The signal cable of a servo motor leaves its cover through a rubber bush. A small plate has to press the bush into its seat, so that it seals and grips the cable. The datum is the centre of the cover's outlet face.

- Outlet face: flat, 14 mm long, 23.2 mm wide at its narrow end.
- Bush: 10 mm across and 4 mm long, in a seat 3.2 mm deep. The plate must push it flush.
- Cable: 6.8 mm, through the centre, bending away soon after it leaves.
- Two M2.5 threads at ±8.2 mm across the face, for pan-head screws 5 mm long with 5 mm heads. At least 3 mm of thread engaged.
- Visible from outside; about 95 °C.
- 30,000 a year.

Pushing the bush flush takes 0.8 mm of squeeze, so the plate has to stay flat between its two screws. It is 2.7 mm of A380, 23 × 14 mm, which matches the outlet face. Die casting gives it to size, holes included, with no machining.

The cable hole is 7.5 mm at the underside. That clears the jacket and still leaves a ledge 1.25 mm wide over the bush. The hole flares by 10° a side toward the outside, so the cable bends over an open edge.

The screw heads sit in pockets 0.8 mm deep. This leaves 1.9 mm of metal under each head, and a 5 mm screw engages 3.1 mm. The pockets open toward the plate's ends. Sides have 3° of draft, the outer edges are rounded by 0.5 mm, and one long edge is bevelled.

CAD program (build123d, mm):

```python
"""Lead clamp."""

import math
from build123d import *

M25_CLEAR = 2.9
POCKET_DRAFT = 5
CAST_FILLET = 1
OUTLET_L = 14
OUTLET_DRAFT = 3
CLAMP_W, CLAMP_T, CLAMP_CORNER, CLAMP_SCREW_X, CLAMP_SINK_D, CLAMP_SINK, CLAMP_BEVEL = 23, 2.7, 2, 8.2, 5.3, 0.8, 1.8
ENCODER_LEAD_HOLE = 7.5


def lean(length, angle):
    """How far a face at that angle moves over a length."""
    return length * math.tan(math.radians(angle))


def level(z):
    return Plane.XY.offset(z)


FOOT = (Align.CENTER, Align.CENTER, Align.MIN)


def keyhole_outline(width, reach):
    """A slot that is round about the origin and runs out along +X."""
    with BuildSketch() as outline:
        with Locations((reach / 2, 0)):
            SlotCenterToCenter(reach, width)
    return outline.face()


def drafted(outline, start, end, draft):
    """A sketch drawn out along Z; it narrows on its way by the draft."""
    with BuildPart() as body:
        with BuildSketch(level(start)):
            add(outline)
        extrude(amount=end - start, taper=draft)
    return body.part


def turned(profile, rounded=(), radius=CAST_FILLET):
    """A profile of (radius, z) revolved about Z; the corners listed are rounded."""
    with BuildPart() as body:
        with BuildSketch(Plane.XZ) as section:
            Polygon(*profile, align=None)
            if rounded:
                fillet([v for v in section.vertices() if any(math.dist((v.X, v.Y), profile[k]) < 1e-6 for k in rounded)], radius)
        revolve(axis=Axis.Z)
    return body.part


with BuildPart() as clamp:
    with BuildSketch():
        RectangleRounded(CLAMP_W, OUTLET_L, CLAMP_CORNER)
    extrude(amount=CLAMP_T, taper=OUTLET_DRAFT)
    fillet(clamp.edges().group_by(Axis.Z)[-1], 0.5)
    with BuildSketch(Plane.YZ):
        with Locations((-OUTLET_L / 2, CLAMP_T)):
            RegularPolygon(CLAMP_BEVEL, 4)
    extrude(amount=CLAMP_W, both=True, mode=Mode.SUBTRACT)
    hole = ENCODER_LEAD_HOLE / 2
    add(turned([(0, 0), (hole, 0), (hole + lean(CLAMP_T, 2 * POCKET_DRAFT), CLAMP_T), (0, CLAMP_T)]), mode=Mode.SUBTRACT)
    for side in (1, -1):
        with Locations(Location((side * CLAMP_SCREW_X, 0), 90 - side * 90)):
            Cone(M25_CLEAR / 2, M25_CLEAR / 2 + lean(CLAMP_T, POCKET_DRAFT), CLAMP_T, align=FOOT, mode=Mode.SUBTRACT)
            add(drafted(keyhole_outline(CLAMP_SINK_D, CLAMP_SINK_D), CLAMP_T - CLAMP_SINK, CLAMP_T + 1, -2 * POCKET_DRAFT), mode=Mode.SUBTRACT)

result = clamp.part
```
